A rover's weather sensors sit on its roof in wind and drifting snow, down to −40 °C. They need a cover that lets air in and keeps snow and meltwater off; 10 a year.

- Roof: flat, z = 0. The cover stands on a round pad 20 mm across.
- Sensor board: 18 mm round, 1 mm thick, underside at z = 7. Humidity, pressure and temperature are read on its underside, light and lightning on top.
- Below it a rubber grommet, 18.4 mm across and 2 thick, closes the floor at z = 0 to 2 round the board's lead.
- The board goes in from below before the cover is fitted.
- A leg sweeps past 18 mm from the centre.
- Lightning is sensed by radio, so nothing conductive may cover the board.

Air must reach the board's underside while water stays out. Six square vents of 3 mm lie just above the grommet, from z = 2 to 5, so meltwater on the roof meets a 2 mm sill first. The board closes the space above them.

Open vents wouldn't keep out drifting snow. Its grains are mostly well under 0.5 mm, and wind would carry them over the sill and through the 3 mm openings to the board's underside. So a strip of water-repellent porous PTFE membrane, 6 wide, 72 long and 0.2 thick, with pores under 0.01 mm, runs round the outside from z = 0.5 to 6.5. It is glued above, below and between the vents, but not across them, so that air and vapour still pass, though the humidity reading follows the weather more slowly. Its ends lap by 2 mm between two vents. The strip is bought and goes on after printing, so the model leaves it out.

White ABS lets radio through and some light. The light reading must be calibrated through it. The dome is printed standing on its rim.

The outside is 22 mm across and 18 high, with a round top that sheds snow. It leaves 7 mm to the leg, and still 6.6 where the strip's ends lap. The wall is 1.8, which makes the bore 18.4 to suit the grommet and gives the board 0.2 play.

Inside, the roof is a cone instead of a sphere. It prints without support, and its foot stops the board's upper edge at z = 8, so the board finds its height when it is pushed in and glued.

The part in OpenSCAD (millimetres):

```openscad
// Sensor dome.

$fn = 96;

DOME_D = 22;
DOME_H = 18;
DOME_WALL = 1.8;
DOME_SEAT = 7;  // the sensor board's height in it
DOME_SEAL = [1.5, DOME_D - 2 * DOME_WALL, 2];  // a closed grommet that is the dome's floor: it grips the sensors' lead, and is glued all round
DOME_VENT = 3;  // square, over a sill as high as that floor; a strip of porous PTFE, glued on outside, keeps snow out of the vents and is left out
WEATHER_BOARD = [18, 1.0];
PRINT_PLAY = 0.2;
eps = 0.01;

r = DOME_D / 2;
inside = DOME_D / 2 - DOME_WALL;
steps = $fn / 4;

module profile() {
    polygon(concat(
        [
            [0, DOME_H - 2],
            [inside, DOME_SEAT + WEATHER_BOARD[1] - PRINT_PLAY],
            [inside, 0],
            [r, 0]
        ],
        [for (i = [0 : steps]) let (a = 90 * i / steps) [r * cos(a), DOME_H - r + r * sin(a)]]
    ));
}

module dome() {
    difference() {
        rotate_extrude() profile();
        for (angle = [0, 60, 120])
            rotate([0, 0, angle])
                translate([-r - eps, -DOME_VENT / 2, DOME_SEAL[2]])
                    cube([DOME_D + 2 * eps, DOME_VENT, DOME_VENT]);
    }
}

dome();
```
